Close the tail end of a two-cell lithium pack and carry its circuit board. Apart from two latch tabs, the cap is all of the battery that shows. 60,000 a year.

Datum: the pack's axis, with y = 0 at the case's open end, positive outward.
- The case's end is 39.5 x 26.7 mm outside with 1 mm walls. The joint must be permanent.
- Latch tabs, 7 mm high, run along both sides past the cap. A finger needs 4 mm of depth there.
- The board is 34 x 22 x 1 mm, its outer face at y = -3.2, with screw holes at (13, 7.5) and (-13, -7.5). Facing out are a USB-C socket at (0, -6), a button at (0, 1.2) and four lamps at x = ±2 and ±6, z = 7.
- A guard plate over the cells ends at y = -10.5, 24 mm high. It must not move toward the board.
- The cap may stand out 5 mm at most.

A charging plug pushes with up to 20 N. Cells are inside, so it mustn't burn on.

The cap is a shallow tray of PC-ABS V0, moulded with 1.2 mm walls and 4 mm deep. Its outline continues the case's. At each side a notch 4 mm deep and 10 mm high leaves the latch tab free with room for a finger.

Notches that ended at the case wouldn't close the pack. Behind each tab a gap of 2.8 x 10 mm would open into it, right beside the joints of the cells' leads on the board at x = ±15.4, where a key or a wire could cause a short. So each notch's three walls run on 2.2 mm inside the case, 0.8 mm thick, to 1 mm from the board. Those joints lie at the foot of the notch, so the pack's designer is asked to cover them with insulating resin, at most 1 mm high. Past the board's edge 1.5 mm stays open for the tab's travel. A thin wire can still reach the leads' other joints there, on the cells' ends 9 mm behind the board, so the pack's designer is asked to cover these with insulating tape.

The joint is a weld, so the cap needs its own location. Two tongues, 18 mm wide, reach 10.5 mm into the case along its top and bottom walls. They overlap the case's inside by 0.02 mm at most, which is too light to melt them into it, and on a flat rim nothing would melt first. An ultrasonic weld needs a ridge that does, so the cap's rim has one, 0.3 mm high and 0.6 mm wide, over the middle of the case's wall. It leaves out the notches, where the case has no wall to weld to. The tongues' ends stand right behind the guard plate, so they back it too.

Two bosses hold the board 6 mm from the inside of the end wall, which leaves height for the socket and the button. The plug's push tries to pull the board off these bosses, about 10 N on each screw. It also acts 5 mm beside the line through both screws, and prying over their small heads adds some 30 N each, which wants a test.

Openings are 9.6 x 4.9 mm for USB-C, 4.2 mm for the button and four of 1.4 mm for the lamps. All of them and the bosses lie along one mould direction, so no slide is needed.

The part in build123d (millimetres):

```python
"""Battery cap. The case's open end lies at y = 98 and the pack's axis at x = 0, z = 40; +y points outward and +x to the left."""

import math
from build123d import *

WALL = 1.2
DRAFT, LEAST_DRAFT = 0.7, 0.55
SIDES = (1, -1)  # left, right
PILOT = 1.35
BOSS = 3.8
TUNNEL_FRONT = 8
TUNNEL_HALF = 19.1
TUNNEL_HIGH = 25.4
BATTERY_Z = 40
BATTERY_PLAY, BATTERY_END, BATTERY_WALL = 0.2, 98, 1
LATCH_HALF = 4
LATCH_ROOM = 4
NOTCH_WALL = 0.8  # inside the case
WELD_RIDGE = (0.6, 0.3)  # width and height
CAP_END = 102
CELL = (34, 68, 10.4)
CELL_FRONT = 16.5
END_PAD_FITTED = 1.5
GUARD = (28, 20, 1.5)
GUARD_Y = CELL_FRONT + CELL[1] + END_PAD_FITTED
PACK_BOARD, PACK_BOARD_Y, PACK_SCREW = (34, 22, 1), 93.8, (13, 7.5)
PACK_BUTTON, PACK_USB, PACK_LAMPS = (0, 1.2), (0, -6), [(x, 7) for x in (-6, -2, 2, 6)]


def slope(angle):
    return math.tan(math.radians(angle))


def both(half):
    """The whole outline from its left half."""
    return [*half, *[(-c[0], *c[1:]) for c in reversed(half) if c[0]]]


def rect(x0, x1, y0, y1, r=0):
    return [(x0, y0, r), (x1, y0, r), (x1, y1, r), (x0, y1, r)]


def outline(corners, inset=0.0):
    """A closed wire through anticlockwise corners, each with its radius, moved inward by inset."""
    points, ends = [Vector(c[0], c[1]) for c in corners], []
    for k, (p, c) in enumerate(zip(points, corners)):
        a, b = (p - points[k - 1]).normalized(), (points[(k + 1) % len(points)] - p).normalized()
        turn = math.atan2(a.cross(b).Z, a.dot(b))
        p += Vector(-a.Y - b.Y, a.X + b.X) * (inset / (1 + a.dot(b)))
        r = max(c[2] - inset * math.copysign(1, turn), 0.2) if len(c) > 2 and c[2] else 0
        reach = r * math.tan(abs(turn) / 2)
        ends.append((p - a * reach, p + (b - a).normalized() * (r / math.cos(turn / 2) - r) if r else None, p + b * reach))
    edges = []
    for (start, middle, end), after in zip(ends, ends[1:] + ends[:1]):
        if middle is not None:
            edges.append(Edge.make_three_point_arc(start, middle, end))
        if (after[0] - end).length > 1e-6:
            edges.append(Edge.make_line(end, after[0]))
    return Wire(edges)


def blend(*levels, on=Plane.XY):
    """A solid with straight sides through levels (corners, height, inset)."""
    return Solid.make_loft([on.offset(z) * outline(corners, inset) for corners, z, inset in levels], ruled=True)


def stack(corners, *levels, on=Plane.XY):
    return blend(*[(corners, z, inset) for z, inset in levels], on=on)


def drafted(corners, a, b, inset=0.0, angle=DRAFT, on=Plane.XY):
    """Narrows from a toward b."""
    return stack(corners, (a, inset), (b, inset + abs(b - a) * slope(angle)), on=on)


def pin(d, a, b, at=(0, 0), angle=DRAFT, on=Plane.XY):
    """A round boss or core pin, d across at a, which narrows toward b."""
    foot = Plane(on.from_local_coords((*at, a)), on.x_dir, on.z_dir * math.copysign(1, b - a))
    if not angle:
        return Solid.make_cylinder(d / 2, abs(b - a), foot)
    return Solid.make_cone(d / 2, d / 2 - abs(b - a) * slope(angle), abs(b - a), foot)


def boss(root, tip, at=(0, 0), d=BOSS, on=Plane.XY):
    """A screw boss, d across at its tip."""
    return pin(d, tip, root, at, -DRAFT, on)


def pilot(mouth, end, at=(0, 0), on=Plane.XY):
    """The hole in which a screw forms its thread."""
    return pin(PILOT + 0.05, mouth, end, at, LEAST_DRAFT, on)


def battery_half(y):
    """Half the case's width at y."""
    return TUNNEL_HALF - BATTERY_PLAY + (y - TUNNEL_FRONT) * slope(LEAST_DRAFT)


def pack_spots(places):
    return [(x, BATTERY_Z + z) for x, z in places]


def cap_body(wall=0.0):
    grow = (BATTERY_END - TUNNEL_FRONT) * slope(LEAST_DRAFT) - BATTERY_PLAY
    x, z, notch = TUNNEL_HALF + grow, TUNNEL_HIGH / 2 + grow, LATCH_HALF + 1
    corners = both([(x, -z, 3), (x, -notch), (x - LATCH_ROOM, -notch), (x - LATCH_ROOM, notch), (x, notch), (x, z, 3)])
    return stack([(a, BATTERY_Z + b, *r) for a, b, *r in corners], (wall - BATTERY_END, wall), (wall - CAP_END + 0.8, wall + 0.1), (wall - CAP_END, wall + 0.1 + 0.8 * (not wall)), on=Plane.XZ)


def notch_walls():
    """Both notches' walls inside the case, which end 1 mm from the board and keep keys out of the pack."""
    x, half, t = battery_half(BATTERY_END), LATCH_HALF + 1, NOTCH_WALL
    inside, outside, tip = x - LATCH_ROOM, x - BATTERY_WALL - 0.15, -PACK_BOARD_Y - PACK_BOARD[2] - 1
    block = drafted(rect(inside - t, outside, BATTERY_Z - half - t, BATTERY_Z + half + t), -BATTERY_END, tip, on=Plane.XZ)
    walls = block - drafted(rect(inside, outside + 1, BATTERY_Z - half, BATTERY_Z + half), -BATTERY_END, tip, on=Plane.XZ)
    return [walls, walls.mirror(Plane.YZ)]


def weld_ridge():
    """Stands on the rim over the middle of the case's wall and melts first; it leaves out the notches."""
    x, (wide, high), middle, gap = battery_half(BATTERY_END), WELD_RIDGE, BATTERY_WALL / 2, LATCH_HALF + 1.5
    z = TUNNEL_HIGH / 2 + x - TUNNEL_HALF
    rim = rect(-x, x, BATTERY_Z - z, BATTERY_Z + z, 3)
    outer, inner_side = (stack(rim, (-BATTERY_END - 0.3, middle + s * wide / 2), (-BATTERY_END, middle + s * wide / 2), (high - BATTERY_END, middle + s * 0.03), on=Plane.XZ) for s in (-1, 1))
    return outer - inner_side - drafted(rect(-25, 25, BATTERY_Z - gap, BATTERY_Z + gap), 1 - BATTERY_END, -BATTERY_END - 1, on=Plane.XZ)


screws = pack_spots([(s * PACK_SCREW[0], s * PACK_SCREW[1]) for s in SIDES])
inner = TUNNEL_HIGH / 2 + battery_half(BATTERY_END) - TUNNEL_HALF - BATTERY_WALL
with BuildPart() as cap:
    add(cap_body())
    add(cap_body(WALL), mode=Mode.SUBTRACT)
    add(notch_walls())
    add(weld_ridge())
    for s in SIDES:  # tongues at top and bottom that locate the cap in the case and back the cell guard
        add(drafted(rect(-9, 9, *sorted(BATTERY_Z + s * z for z in (inner - WALL, inner + 0.06))), WALL / 2 - CAP_END, -GUARD_Y - GUARD[2], on=Plane.XZ))
    add([boss(0.6 - CAP_END, -PACK_BOARD_Y - PACK_BOARD[2], at, on=Plane.XZ) for at in screws])
    add([pilot(-PACK_BOARD_Y - PACK_BOARD[2], WALL - CAP_END, at, Plane.XZ) for at in screws], mode=Mode.SUBTRACT)
    with BuildSketch(Plane.XZ.offset(-CAP_END)):
        with Locations(*pack_spots([PACK_BUTTON])):
            Circle(2.1)
        with Locations(*pack_spots(PACK_LAMPS)):
            Circle(0.7)
        with Locations(*pack_spots([PACK_USB])):
            RectangleRounded(9.6, 4.9, 0.9)  # USB-C receptacle
    extrude(amount=WALL, mode=Mode.SUBTRACT)

result = cap.part
```
